Inside a mains splitter, line and neutral each pass from one inlet pin to two outlet contacts. Datum: inlet mouth y = 0, centreline x = 0.

- Line: pin at x = -7, its tail free from y = 22.5 to 28.5; contacts need fingers centred at x = -22.5 and 9.5, ending at y = 52.5.
- Neutral is the mirror image, so the two paths cross.
- Free pin edges, 2 mm wide: the lower one on line, the upper one on neutral, 4 mm apart in height.
- Stay 2 mm clear of the plastic that ends at y = 22.5.
- Fingers run straight from y = 45 through a tight insulating plug.
- 10 A in either finger, at most 3.5 A/mm².
- Room: 10 mm either side of the centreline up to y = 28, 25 mm at the fingers.
- 200,000 a year for both poles.

Because neutral mirrors line, one flat fork can serve both: turned over, it fits the other pole. The pin edges put the two forks on separate levels, so they cross without a bend.

Tinned copper, 2.6 × 1.2 mm, gives 3.12 mm² and 3.2 A/mm². Both arms keep the full section, since either may take all 10 A. The fork is blanked from 1.2 mm strip, and its corners are rounded to 0.6 mm.

The stem starts at y = 24.5, 2 mm clear of the plastic, and laps the pin by 4 mm for a spot weld. It splits at y = 32. The arms reach the finger lines at y = 43.4, so the bends are finished before the plug grips at y = 45. The outer finger's edge lies 23.8 mm from the centreline, within the room given.

The part in FreeCAD (millimetres):

```python
"""Power bar."""

import FreeCAD as App
import Part
from FreeCAD import Vector
from math import atan2, cos, sin, tan

POLE_X = 7
SHROUD_L = 19
BOSS_L = 3.5
BOSS_END = SHROUD_L + BOSS_L
FLANGE_Y = 50
NOSE_X = 16
CHANNEL_TO = 2.5
BAR_T, BAR_W, BAR_R = 1.2, 2.6, 0.6
FORK_Y, KNEE_Y = 32, 43.4
FINGER_X = 0.5  # from a contact's axis to the middle of its finger
BAR_FROM, BAR_TO = BOSS_END + 2, FLANGE_Y + CHANNEL_TO  # the welds stand clear of the plastic
POWER_FORK = (-POLE_X, -NOSE_X - POLE_X + FINGER_X, NOSE_X - POLE_X + FINGER_X)  # x of the stem and of both fingers


def fork_corners(stem, left, right):
    """The outline of a bar that forks from a pin at x = stem to two contacts."""
    half = BAR_W / 2
    a, b = atan2(stem - left, KNEE_Y - FORK_Y), atan2(right - stem, KNEE_Y - FORK_Y)
    mitre_a, mitre_b, crotch = half * tan(a / 2), half * tan(b / 2), half / sin((a + b) / 2)
    return [
        (stem - half, BAR_FROM), (stem + half, BAR_FROM), (stem + half, FORK_Y - mitre_b),
        (right + half, KNEE_Y - mitre_b), (right + half, BAR_TO), (right - half, BAR_TO), (right - half, KNEE_Y + mitre_b),
        (stem + crotch * sin((b - a) / 2), FORK_Y + crotch * cos((b - a) / 2)),
        (left + half, KNEE_Y + mitre_a), (left + half, BAR_TO), (left - half, BAR_TO), (left - half, KNEE_Y - mitre_a),
        (stem - half, FORK_Y - mitre_a),
    ]


def make_bar(fork):
    points = [Vector(x, y, 0) for x, y in fork_corners(*fork)]
    outline = Part.makePolygon(points + points[:1])
    bar = Part.Face(outline).extrude(Vector(0, 0, BAR_T))
    upright = [edge for edge in bar.Edges if edge.BoundBox.ZLength > BAR_T / 2]
    return bar.makeFillet(BAR_R, upright)


result = make_bar(POWER_FORK)
Part.show(result)
```
